Four hubs a year, please, one for each reaction wheel of a spacecraft. The hub joins a flywheel to its shaft and holds the upper bearing's inner ring down.

Heights are from the wheel base's underside. The shaft, of stainless 303 steel, is 12.01 mm and ends at 89 mm. The bearing's inner ring, 17.1 mm outside, has its top at 68 mm. A fixed cap surrounds it up to 76 mm, with a 22 mm hole. The flywheel has a 40 mm bore and a 6 mm web lying from 84 to 90 mm; six M4 × 12 screws come down through it at radius 26 mm. A 20 mm washer presses on the hub at 90 mm.

The flywheel weighs 5.3 kg. It sees 10 g at launch and runs at 3,600 rpm with 0.21 N m.

Balance at 3,600 rpm asks for bore, face and spigot true to one axis. The hub is turned from stainless 303, which expands much as the steel shaft does, so the grip lasts hot or cold.

A 17 mm nose reaches down through the cap's hole with 2.5 mm to spare all round, and presses only on the bearing's inner ring. The flange above is 64 mm across and 7 mm thick, and runs 1 mm over the cap. Six M4 threads go through it, and the screws engage 6 mm.

A 39.96 mm spigot centres the flywheel. It ends flush with the web at 90 mm, where the washer bears. The 12.00 mm bore, finished 0.01 mm under its own shaft, presses on it over 21 mm of length. It grips with over 10 N m, ample for 0.21 N m; the washer keeps it from creeping off.

The press is this light because annealed 303 yields near 240 MPa. At 0.01 mm the bore is stressed to about 193,000 × 0.01 / 12 = 160 MPa; an 11.98 mm bore, with 0.03 mm of press, would see 480 MPa. Fit the hub 100 °C warmer than the shaft; its bore then grows 0.02 mm and slides on, with no press force through the wheel's bearings.

The part in build123d (millimetres):

```python
"""Wheel hub."""

import math
from build123d import *

HUB_BOLT_R = 26
SPOKES = 6


def chamfered(*corners):
    points = []
    for before, here, after in zip(corners[-1:] + corners, corners, corners[1:] + corners[:1]):
        for other in (before, after) if len(here) == 3 else ():
            share = here[2] / math.dist(here[:2], other[:2])
            points.append(tuple(round(h + (o - h) * share, 3) for h, o in zip(here[:2], other[:2])))
        points += [here] * (len(here) == 2)
    return points


# The bore is finished 0.01 under its own shaft; a tighter press would make it yield.
WHEEL_HUB = chamfered((6, 68, 0.3), (8.5, 68), (8.5, 77), (32, 77, 0.5), (32, 84, 0.5), (19.98, 84), (19.98, 90, 0.5), (6, 90, 0.3))
DOWN = (Align.CENTER, Align.CENTER, Align.MAX)


def bolt_circle(radius, count, z=0, start=0, under=False):
    return [Rot(0, 0, start + 360 * k / count) * Pos(radius, 0, z) * Rot(180 * under, 0, 0) for k in range(count)]


def drilled(places, diameter, depth):
    with Locations(*places):
        Cylinder(diameter / 2, depth, align=DOWN, mode=Mode.SUBTRACT)


def outline(points, plane=Plane.XY):
    with BuildSketch(plane) as sketch:
        Polygon(*(points if sum(a[0] * b[1] - b[0] * a[1] for a, b in zip(points, [*points[1:], points[0]])) > 0 else points[::-1]), align=None)
    return sketch.sketch


def turned(section):
    revolve(outline(section, Plane.XZ), Axis.Z)


with BuildPart() as hub:
    turned(WHEEL_HUB)
    drilled(bolt_circle(HUB_BOLT_R, SPOKES, 84), 4, 7)

result = hub.part
```
